Please design the last actuator of each finger's air chain. It bridges the last driven joint, pushes the fingertip closed under pressure and draws it open under suction.

Datum: the end face of the connector behind it, x = 0; the fingertip cap's face is at x = 17.4 when straight. Both have end walls 1.2 mm thick with a 10.3 mm opening, each split at the axis into an upper and a lower jaw that close on the neck. Behind the first is an air nipple with an 8.9 mm nose and a 9.6 mm bead, 1.8 to 3 mm inside the face, and a stop at 3.9 mm. The cap has no air port; behind its wall is a room 11.9 mm wide and 2.6 mm deep. Cloth lies 9.5 mm under the axis.

Working pressure is -60 to 120 kPa, with relief at 140. We need at least 12 N of push at 120 kPa, 12 mm of stretch and 130,000 cycles. Vented, it must be straight. 100,000 a year.

Push fixes the diameter. With crests of 14.5 mm and a root bore of 8.5 mm the mean is 11.5 mm, and 120 kPa gives 12.5 N at rest length. The folds' own spring takes more of that as they lengthen, so less than 12 N is left at 12 mm of stretch; how much must be measured on the first mouldings. The 12 N is thus met at rest length and missed at full stretch. To hold it there, the crests must grow to about 16.5 mm: that gives 14.7 N at rest length, so that the spring may take 2.7 N, and the longer flanks are softer too. It leaves 1.25 mm over the cloth, and the roots must then stretch 73% over the core. Vented, on a straight finger, the crests are 2.25 mm clear of the cloth. Under pressure the bellows stays in line from about 30 degrees of bend; against a finger held straighter it bows, and may touch the cloth.

Ten folds at 1.7 mm pitch fill the gap, with 0.2 mm left at each end. Flanks are about 0.5 mm, to stretch easily. Roots of 0.75 mm and crests of 0.9 mm keep the tube round under suction, and both are rounded for fatigue.

The open neck stretches 9% over the bead and ends in an 11 mm collar. The far end is solid, so nothing there can leak; its 11.6 mm collar sits behind the cap's wall and pulls the cap back in suction, while the last fold pushes on the wall's face.

It is silicone of 80 Shore A, moulded straight over a ribbed core, which is stripped out through the open neck at 49% stretch of the roots.

CAD program (CadQuery, mm):

```python
"""Tip bellows. Its x = 0 is the middle of the first wall, 0.6 mm behind the brief's datum.
The finger bellows, which lies behind it in the chain, shares this code."""

import cadquery as cq

JAW_T = 1.2
BELLOWS_D, FOLD_PITCH = 14.5, 1.7
BELLOWS = {"Finger bellows": 8, "Tip bellows": 10}
BORE_D = 8.8  # of the necks
FOLDS = {"Finger bellows": (BORE_D, 0.6, 0.7), "Tip bellows": (8.5, 0.75, 0.9)}
BRACE_BORE, BRACE_T = 4, 0.8  # a web in the finger bellows' middle root keeps it round under suction
CREST_W, ROOT_W = 1.2, 0.25  # of a fold at its round crest, and of the gap at its round root
NECK_D, NECK_L, COLLAR_D, COLLAR_L, COLLAR_EDGE = 10.4, 3.8, 11, 2, 0.3  # the collar lies behind the jaws
HEAD_D = 11.6  # of the tip bellows' solid collar, behind the cap's jaws
END_GAP = 0.2  # between the last fold and its connector


def span(kind):
    """A bellows' length from the middle of one pair of jaws to the next."""
    return BELLOWS[kind] * FOLD_PITCH + 2 * END_GAP + JAW_T


FIRST_FOLD = END_GAP + JAW_T / 2


def folded(kind, root, crest, root_w, crest_w, start, end):
    """One skin of a bellows, filled: round crests and roots between straight flanks, and the corners that close each end."""
    profile = cq.Workplane("XY").polyline(start)
    for k in range(BELLOWS[kind]):
        for x, r, half in [(k, root, -root_w / 2), (k + 0.5, crest, crest_w / 2)][k == 0:]:
            x = FIRST_FOLD + x * FOLD_PITCH
            profile = (
                profile.lineTo(x - abs(half), r - half)
                .threePointArc((x, r), (x + abs(half), r - half))
            )
    return profile.polyline(end, includeCurrent=True).close().revolve(360, (0, 0, 0), (1, 0, 0))


def turned_round(kind, corners):
    """The corners of a bellows' first end, as they lie at its other end."""
    return [(span(kind) - x, r) for x, r in corners[::-1]]


def neck_outside(collar_d):
    end, neck, collar = FIRST_FOLD - NECK_L, NECK_D / 2, collar_d / 2
    return [(end, 0), (end, collar - COLLAR_EDGE), (end + COLLAR_EDGE, collar), (end + COLLAR_L - 0.15, collar), (end + COLLAR_L, neck),
            (FIRST_FOLD + ROOT_W / 2, neck)]


def bellows_outside(kind):
    far = turned_round(kind, neck_outside(HEAD_D if kind == "Tip bellows" else COLLAR_D))
    root_d, root_t, _ = FOLDS[kind]
    return folded(kind, root_d / 2 + root_t, BELLOWS_D / 2, ROOT_W, CREST_W, neck_outside(COLLAR_D), far)


def bellows_core(kind, beyond=0):
    """The room inside, and that far beyond its necks. The tip bellows' far neck is solid, and closes the chain."""
    end, bore, flank = FIRST_FOLD - NECK_L - beyond, BORE_D / 2, FIRST_FOLD + CREST_W / 2
    corners = [(end, 0), (end, bore), (flank - 0.25, bore), (flank, bore + 0.25)]
    far = turned_round(kind, [(flank, 0)] if kind == "Tip bellows" else corners)
    root_d, _, crest_t = FOLDS[kind]
    room = folded(kind, root_d / 2, BELLOWS_D / 2 - crest_t, CREST_W, ROOT_W, corners, far)
    if kind == "Finger bellows":
        brace = (
            cq.Workplane("YZ").workplane(offset=span(kind) / 2)
            .circle(BELLOWS_D / 2).circle(BRACE_BORE / 2)
            .extrude(BRACE_T / 2, both=True)
        )
        room = room.cut(brace)
    return room


kind = "Tip bellows"

result = bellows_outside(kind).cut(bellows_core(kind))
```
